A plastic cowl on a slewing turret needs its rear end held off the turret's frame. Heights count from the turret's base, the rest from the slew axis. The frame offers an upright flat bar, 40 × 6 mm, whose rear face is 188 mm behind the axis, between 160 and 200 mm to the left, straight up to 377 mm height.

The cowl's two M6 screws lie at 136° from straight ahead, at heights of 200 and 340 mm, where its outside has radii of 357 and 348 mm. Each clamps a steel sleeve that ends 7 mm inside that surface. Allow for a 200 N knock in any direction, with constant vibration. One per machine makes 60 a year.

Both screws lie in one upright plane through the slew axis, so a flat strip bent in that plane can serve both. I use 24 × 6 mm S355, laser-cut, bent twice to a bracket shape with 10 mm inside radii, and welded to the bar by both ends.

Its outer leg leans inward by 3.5°, as the cowl does, so both sleeves bear squarely. The two M6 threads are tapped in the 6 mm thickness, one diameter deep.

The arms leave the bar at 175 and 366 mm height. The upper one stays below the end of the bar's straight part. The lower arm is the longer, 87 mm. If the two share a 200 N downward knock as plain cantilevers, each sees 100 × 87 / 144 = 60 MPa. The ends are cut to the bar's rear face, which they meet at an angle.

CAD program (CadQuery, mm):

```python
"""Left cowl brace. From the slew axis x points forward and y to the left; the top of the turret's base lies at z = 650."""

import math
import cadquery as cq

COWL_R = 360
COWL_Z = (789, 1048)
COWL_DRAFT = 3
HOOP_X = (-185, 185)
HOOP_T = 6
HOOP_R = 10
STAY_W = 24
BRACE_ANGLE, BRACE_SCREWS_Z, BRACE_Z = 136, (850, 990), (825, 1016)
STAY_SLEEVE_L = 7


def polar(r, angle):
    return (r * math.cos(math.radians(angle)), r * math.sin(math.radians(angle)))


def cowl_radius(z):
    return COWL_R - (z - COWL_Z[0]) * math.tan(math.radians(COWL_DRAFT))


def brace_points():
    """Where the two rear screws' sleeves bear on the cowl, as (radius, z); the upper one lies on its sunk panel."""
    low, high = BRACE_SCREWS_Z
    return (cowl_radius(low), low), (cowl_radius(high) - 1.3, high)


side = 1

(r, z), (r_high, z_high) = brace_points()
lean = math.atan2(r - r_high, z_high - z)
radial = cq.Plane(
    origin=(0, 0, 0),
    xDir=(*polar(1, side * BRACE_ANGLE), 0),
    normal=(*polar(1, side * BRACE_ANGLE - 90), 0),
)


def section(depth, bottom, top, radius):
    """The area from radius 200 out to a line at a depth inside the cowl, with its two outer corners rounded."""
    outer = [(r - (level - z) * math.tan(lean) - depth / math.cos(lean), level) for level in (bottom, top)]
    return (
        cq.Sketch()
        .polygon([(200, bottom), *outer, (200, top), (200, bottom)])
        .vertices("not <X")
        .fillet(radius)
    )


# The bent strip
outside = section(STAY_SLEEVE_L, BRACE_Z[0] - HOOP_T / 2, BRACE_Z[1] + HOOP_T / 2, HOOP_R + HOOP_T)
inside = section(STAY_SLEEVE_L + HOOP_T, BRACE_Z[0] + HOOP_T / 2, BRACE_Z[1] - HOOP_T / 2, HOOP_R)
part = (
    cq.Workplane(radial)
    .placeSketch(outside)
    .extrude(STAY_W / 2, both=True)
    .cut(cq.Workplane(radial).placeSketch(inside).extrude(STAY_W, both=True))
)

# Its ends stop at the hoop's rear face
hoop_rear = HOOP_X[0] - HOOP_T / 2
part = part.cut(
    cq.Workplane("XY")
    .box(-hoop_rear, 2 * COWL_R, COWL_Z[1] - COWL_Z[0])
    .translate((hoop_rear / 2, 0, sum(COWL_Z) / 2))
)

# Screw holes, square to the brace
normal = radial.xDir * math.cos(lean) + radial.yDir * math.sin(lean)
for point in brace_points():
    plane = cq.Plane(origin=radial.toWorldCoords(point), xDir=radial.zDir, normal=normal)
    part = part.cut(
        cq.Workplane(plane)
        .workplane(offset=-STAY_SLEEVE_L + 1)
        .circle(6 / 2)  # M6
        .extrude(-HOOP_T - 2)
    )

result = part
```
